Supply and signal wires lie in a loose coil round a turning 5.99 mm steel axle inside a robot's hinge, and this part must keep the two apart and also steady the axle beside its bevel gear, where tooth load puts about 30 N on it at 48 rpm. Taking heights along the axle from the robot's middle, a hub that doesn't turn with the axle holds the part between −2.1 and 7; the wires need the space out to 14.4 mm diameter above that, a retaining clip on the axle starts at 18.7, and near −4.6 a pinion's teeth pass 4.1 mm from the axle's centre. The space is sealed and can't be greased again without stripping the joint; 60 are needed a year.

One tube does both jobs if its material can be a bearing, so it is turned from phosphor bronze. Outside and reamed bore are cut in one chucking, which keeps them concentric.

The pinion limits the outside: 7.5 mm diameter leaves about 0.3 mm to its teeth. The same slim tube leaves the wires a ring 3.45 mm wide.

The bearing length runs from −8 to 2, at the gear's end, with a 6.03 mm bore and so 0.04 mm of play. The load is light: 30 / (6 × 10) = 0.5 MPa. From there to the far end the bore opens to 6.3 mm, so that a long tube can't bind on the axle. The tube ends at 17, 1.7 mm short of the clip, and shields the wires over that whole length. The outer edge at that end is chamfered 0.3 mm. It is bonded into the hub.

The model, in OpenSCAD:

```openscad
// Axle guard.

$fn = 96;

eps = 0.01;

LEAD = 0.3;
HUB_BACK = -8;
// the guard is also a bearing for the axle, beside its bevel gear
GUARD_D = 7.5;
GUARD_BORE = 6.03;
GUARD_RELIEF = 6.3;
GUARD_LAND = 2;
GUARD_TO = 17;

// A round hole, or a boss, between two heights.
module bore(diameter, start, end) {
    translate([0, 0, start])
        cylinder(d = diameter, h = end - start);
}

module guard() {
    difference() {
        rotate_extrude()
            polygon([
                [0, HUB_BACK],
                [GUARD_D / 2, HUB_BACK],
                [GUARD_D / 2, GUARD_TO - LEAD],
                [GUARD_D / 2 - LEAD, GUARD_TO],
                [0, GUARD_TO]
            ]);
        bore(GUARD_BORE, HUB_BACK - eps, GUARD_TO + eps);
        bore(GUARD_RELIEF, GUARD_LAND, GUARD_TO + eps);
    }
}

guard();
```
